- Keeps the long side wall of a plastic cargo tub from bulging when goods press on it or someone leans on it.
- The wall is 4 mm ABS, flat for 658 mm between its corner curves.
- On the wall's inside a flat band about 20 mm high is free, between a formed step below and strap slots above.
- Load: 220 N sideways at mid-length, the hardest push expected from a person.
- Goods slide past it, so it mustn't snag them or take up much room.
- Outdoors, with rain collecting in the tub.
- 400 a year, two in each tub.

A 220 N push in the middle of a 650 mm bar, held only at its ends, gives 36 N m. A square aluminium tube of 15 × 1.5 mm has a section modulus of 310 mm³, so it sees 115 MPa, which 6063-T6 bears. It would bend by about 8 mm on its own, and the wall helps.

Fifteen millimetres fits the 20 mm band with a little to spare above and below. Square tube gives a flat back: with 2 mm corner radii, 11 mm of it can be bonded to the wall without drilling the ABS. The same radii keep the bar's long edges from catching goods. Its sawn ends still could, so each is closed with a ribbed plastic plug, whose 3 mm head covers the cut edge.

It is stock tube sawn to 650 mm, 4 mm short of the corner curve at each end. Aluminium doesn't rust in a wet tub.

The part in build123d (millimetres):

```python
"""Bin stiffener."""

from build123d import *

STIFFENER = (15, 1.5, 2)
STIFFENER_LENGTH = 650
TUBE, TUBE_WALL = 25, 1.5
FRAME_TUBE = (TUBE, TUBE_WALL, 3)


def tube_section(plane, size=FRAME_TUBE):
    side, wall, r = size
    with BuildSketch(plane) as sketch:
        RectangleRounded(side, side, r)
        RectangleRounded(side - 2 * wall, side - 2 * wall, r - wall, mode=Mode.SUBTRACT)
    return sketch.sketch


with BuildPart() as part:
    extrude(tube_section(Plane.YZ, STIFFENER), STIFFENER_LENGTH / 2, both=True)

result = part.part
```
